At each end of a barn robot's scraper a hinged wing sweeps manure away from walls and kerbs, and this is the part that touches the floor. Take as datum the floor under the innermost of three M8 screws; they stand 30 mm apart along the wing, 49 mm up. Their spacer sleeves are 12 mm across and 9 long. Under the screws' heads a steel strip, 3 mm thick, clamps the part from 14 mm inward to 74 outward, and from 32 to 76 mm up.

A steel leaf backs the part from 23 mm inward to 172 outward, with its lower edge 28 mm up. The fixed scraper ends 48 mm inward, just behind the wing's plane, and as little manure as possible should escape between them. The robot's bumper reaches 190 mm outward, and the wing must clean beyond that. Everything above 84 mm belongs to the bumper. The wing folds away at roughly 40 to 90 N on its tip. Wear on concrete is steady, and 300 a year are fitted new.

Concrete wears whatever touches it, so this is a cheap flat piece of 10 mm NBR, cut on a steel-rule die. The sleeves are 9 mm long, so the screws squeeze it by 1 mm and cannot crush it.

The screw holes are upright slots with 12 mm of travel. A new blade hangs with its screws at the slots' lower ends, and a worn one is let down by up to 12 mm before it is replaced.

It is 295 mm long. The tip reaches 222 mm outward, 32 past the bumper, and its last 50 mm has no steel behind it, so it bends at a wall. The inner end overlaps the fixed scraper by 25 mm, so manure has no straight way between them. The blade is 78 mm high, which leaves 6 under the bumper, and falls to 30 at the tip.

The part in CadQuery (millimetres):

```python
"""Wing blade. x runs outward along the wing, and y up from the floor; the innermost screw, the brief's datum, stands at x = 28."""

import cadquery as cq

WING_L = 250
TIP_H = 30
BLADE_H = 78
BLADE_TAPER = 95
RUBBER = 10
BLADE_IN = -45
SLEEVE_M8 = 12
SLEEVE_PLAY = 0.5
WEAR = 12
WING_SCREWS = [(28 + 30 * k, 49) for k in range(3)]

blade = (
    cq.Workplane("XY")
    .polyline([(BLADE_IN, 0), (WING_L, 0), (WING_L, TIP_H), (WING_L - BLADE_TAPER, BLADE_H), (BLADE_IN, BLADE_H)])
    .close()
    .pushPoints([(x, z + WEAR / 2) for x, z in WING_SCREWS])
    .slot2D(WEAR + SLEEVE_M8 + SLEEVE_PLAY, SLEEVE_M8 + SLEEVE_PLAY, 90)
    .extrude(RUBBER / 2, both=True)
)

result = blade
```
